Four rods hold the shot cylinder's support of a die casting machine against the force of the shot. Each rod passes through the support and needs a nut behind it.

- The rod's end is threaded M80x4.
- The nut sits in a round recess in the support, 114 mm wide and 56 mm deep. The rod's hole in its floor is 81 mm.
- The rod ends 54 mm above that floor.
- An accumulator stands 3 mm behind the support, so nothing may project from the recess.
- The fitter tightens the nut from behind, before the accumulator is in place.
- The most heavily loaded rod pulls with 144 kN, 200,000 times a year. A second nut in front of the support keeps the joint preloaded.

At 60 machines a year, that makes 240 nuts.

No spanner fits round a nut in a 114 mm recess, so this one is round and is turned by a pin spanner, in four 8 mm holes in its rear face.

A round nut also makes the most of the space. At 112 mm it leaves 1 mm all round, and its chamfered face bears on a ring from 81 to 108 mm. The shot's pull presses there with 144,000 N / 4,008 mm² = 36 MPa. A hexagon that fits the same recess would be only 97 mm across flats.

The nut is 54 mm long: it ends level with the rod and 2 mm below the recess's mouth. The rod's chamfer takes about 3 mm of the thread. If half of the rest counts as metal, the thread shears with 144,000 / (π x 80 x 51 / 2) = 22 MPa.

C45 is ample for these stresses. Turning from tube saves drilling out a 76 mm core, and blackening protects the nut without building up on the thread.

CAD program (build123d, mm):

```python
"""Rod nut."""

from functools import cache
from math import acos, cos, radians, sin, tan
from build123d import *

def polar(r, angle, about=(0, 0)):
    return (about[0] + r * cos(radians(angle)), about[1] + r * sin(radians(angle)))


def circle(r, n, start=0):
    return [polar(r, start + 360 * k / n) for k in range(n)]


ROD_END_D = 80
BLACK = "blackened steel"
C45 = "steel C45"
ADD = Mode.ADD
CUT = Mode.SUBTRACT
WAYS = {"+X": (1, 0, 0), "-X": (-1, 0, 0), "+Y": (0, 1, 0), "-Y": (0, -1, 0), "+Z": (0, 0, 1), "-Z": (0, 0, -1)}
CENTRE = [(0, 0)]


def spot(axis, level, u, v):
    return {"X": (level, u, v), "Y": (u, level, v), "Z": (u, v, level)}[axis]


def square_to(axis, level):
    return {"X": Plane.YZ.offset(level), "Y": Plane.XZ.offset(-level), "Z": Plane.XY.offset(level)}[axis]


def outline(points):
    """A face through corners (u, v) or (u, v, radius)."""
    corners = []
    for before, here, after in zip([points[-1], *points], points, [*points[1:], points[0]]):
        p = Vector(*here[:2])
        if len(here) < 3 or not here[2]:
            corners.append([p])
            continue
        a, b = (Vector(*before[:2]) - p).normalized(), (Vector(*after[:2]) - p).normalized()
        half = acos(a.dot(b)) / 2
        reach = here[2] / tan(half)
        corners.append([p + a * reach, p + (a + b).normalized() * (here[2] / sin(half) - here[2]), p + b * reach])
    edges = []
    for here, after in zip(corners, [*corners[1:], corners[0]]):
        if len(here) == 3:
            edges.append(Edge.make_three_point_arc(*here))
        if (after[0] - here[-1]).length > 1e-6:
            edges.append(Edge.make_line(here[-1], after[0]))
    return Face(Wire(edges))


def boss(axis, d, a, b, places=CENTRE, mode=ADD):
    with BuildSketch(square_to(axis, min(a, b))) as sketch:
        with Locations(*places):
            Circle(d / 2)
    extrude(sketch.sketch, amount=abs(b - a), dir=WAYS["+" + axis], mode=mode)


def holes(axis, d, a, b, places=CENTRE):
    boss(axis, d, a, b, places, CUT)


def revolved(profile, axis="Z", mode=ADD):
    """Revolves corners (radius, level) or (radius, level, fillet) about the axis."""
    with BuildSketch(Plane.XZ if axis == "Z" else Plane.YX) as sketch:
        add(outline(profile))
    revolve(sketch.sketch, Axis.Z if axis == "Z" else Axis.X, mode=mode)


def shaft(start, *steps, bore=0, lead=0, mouth=0, axis="Z", mode=ADD):
    """A stepped round from the start through (diameter, end) steps; both ends have a lead-in chamfer, and the bore one at each mouth."""
    points, level = [], start
    for d, end in steps:
        points += [(d / 2, level), (d / 2, end)]
        level = end
    if lead:
        way = lead if level > start else -lead
        points = [(points[0][0] - lead, start), (points[0][0], start + way), *points[1:-1], (points[-1][0], level - way), (points[-1][0] - lead, level)]
    inward = mouth if level > start else -mouth
    inside = [(bore / 2, level - inward), (bore / 2, start + inward)] if mouth else []
    revolved([(bore / 2 + mouth, start), *points, (bore / 2 + mouth, level), *inside], axis, mode)


PIECES = {}


def thread(male, d, pitch, a, b, axis="Z", places=CENTRE):
    return [{"male": male, "d": d, "pitch": pitch, "from": spot(axis, a, *p), "to": spot(axis, b, *p)} for p in places]


def female(*words):
    return thread(False, *words)


def listed(name, shape, **entry):
    PIECES[name] = entry
    shape.label = name
    return shape


def piece(**entry):
    """Lists what make_side_plate() builds as the piece "Side plate"."""
    def wrap(function):
        word = function.__name__.removeprefix("make_")
        folder = {} if "bought" in entry else {"folder": word}
        return cache(lambda: listed(word.replace("_", " ").capitalize(), function(), **folder, **entry))
    return wrap


def made(material, finish, **more):
    return piece(material=material, finish=finish, **more)


@made(C45, BLACK, threads=female(ROD_END_D, 4, 0, 54))
def make_rod_nut():
    with BuildPart() as p:
        shaft(0, (112, 54), bore=ROD_END_D, lead=2)
        holes("Z", 8, 54, 42, circle(47.5, 4))  # for a pin spanner
    return p.part


result = make_rod_nut()
```
